A welding robot's waist and shoulder have end stops. If a drive fails at full speed, something between stop and landing must absorb the blow once, and then be replaced by a dealer.

- Energy: 340 J in one blow, square onto the end.
- Force: no more than 28 kN, or the stop's sleeves and castings suffer.
- It must stay whole when the drive merely pushes against the stop, with up to 8.4 kN.
- It sits on a flat steel face with one M4 threaded hole.
- Room: 17 mm across, 30 mm long.
- Workshop air with dust and splashes.
- 1200 a year, plus spares.

340 J at under 28 kN needs at least 12 mm of crushing at an even force. A spring or rubber pad this small can't do that, but a soft steel tube that folds can.

I turn a cup from S235 bar, 15 mm outside and 11.5 inside. Its wall section is π/4 × (15² - 11.5²) = 73 mm². I expect it to fold at about 25 kN, or 343 MPa, and over 14 mm that absorbs 350 J. The force is an estimate and needs a crush test. The drive's push of 8.4 kN makes only 115 MPa, about half of yield.

The cup is 28 mm long with a 3 mm floor, which leaves 25 mm of tube to fold. A 4.5 mm hole in the floor takes the M4 screw, whose head lies inside, out of the way of the fold. One chucking makes the whole piece; zinc plating keeps rust off.

CAD program (build123d, mm):

```python
"""Crush cup. Soft steel that folds at an even force"""

import math
from build123d import *

CLEAR = {3: 3.4, 4: 4.5, 5: 5.5, 6: 6.6, 8: 9, 10: 11, 14: 15.5}


def polar(r, angle, at=(0, 0)):
    return (at[0] + r * math.cos(math.radians(angle)), at[1] + r * math.sin(math.radians(angle)))


def wrap(circles, grow=0):
    """The outline of a band laid anticlockwise round circles (u, v, r); a negative r is a hollow corner."""
    circles = [(Vector(u, v), r + grow) for u, v, r in circles]
    normals = [math.degrees(math.atan2((b - a).Y, (b - a).X) - math.acos((ra - rb) / (b - a).length))
               for (a, ra), (b, rb) in zip(circles, circles[1:] + circles[:1])]
    edges = []
    for k, (centre, r) in enumerate(circles):
        came, goes = normals[k - 1], normals[k]
        sweep = (goes - came) % 360 if r > 0 else -((came - goes) % 360)
        if r:
            edges.append(Edge.make_three_point_arc(*(centre + polar(r, came + sweep * t) for t in (0, 0.5, 1))))
        ahead, r_ahead = circles[(k + 1) % len(circles)]
        edges.append(Edge.make_line(centre + polar(r, goes), ahead + polar(r_ahead, goes)))
    return Face(Wire(edges))


def shape(corners):
    """A polygon, anticlockwise, through corners (u, v) or (u, v, radius)."""
    circles = []
    for k, corner in enumerate(corners):
        before, here, after = (Vector(corners[i % len(corners)][:2]) for i in (k - 1, k, k + 1))
        a, b, r = (before - here).normalized(), (after - here).normalized(), sum(corner[2:])
        centre = here + (a + b).normalized() * (r / math.sin(math.radians(a.get_angle(b)) / 2))
        circles.append((centre.X, centre.Y, r if b.cross(a).Z > 0 else -r))
    return wrap(circles)


SKETCH = {"X": Plane.YZ, "Y": Plane.XZ, "Z": Plane.XY}
AXIS = {"X": Vector(1, 0, 0), "Y": Vector(0, 1, 0), "Z": Vector(0, 0, 1)}


def sign(side):
    return 1 if side[0] == "+" else -1


def point(axis, level, at=(0, 0)):
    return SKETCH[axis].from_local_coords(at) + AXIS[axis] * level


def seat(side, level, at=(0, 0), turn=0):
    """A place on a face: z points out of that side."""
    plane = Plane(point(side[1], level, at), x_dir=SKETCH[side[1]].x_dir, z_dir=AXIS[side[1]] * sign(side))
    return plane.location * Rot(0, 0, turn)


def turned(profile, axis="Z", at=(0, 0), mode=Mode.ADD):
    """Revolves a profile of (radius, level) or (radius, level, corner radius)."""
    revolve(seat("+" + axis, 0, at) * (Plane.XZ * shape(profile)), Axis(point(axis, 0, at), AXIS[axis]), mode=mode)


CUP_D, CUP_BORE, CUP_LONG, CUP_FLOOR, CUP_EDGE = 15, 11.5, 28, 3, 0.5     # the crush cups of the J1 and J2 stops

r, bore, hole = CUP_D / 2, CUP_BORE / 2, CLEAR[4] / 2
with BuildPart() as cup:
    turned([(hole, 0), (r, 0), (r, CUP_LONG - CUP_EDGE), (r - CUP_EDGE, CUP_LONG), (bore, CUP_LONG), (bore, CUP_FLOOR), (hole, CUP_FLOOR)])

result = cup.part
```
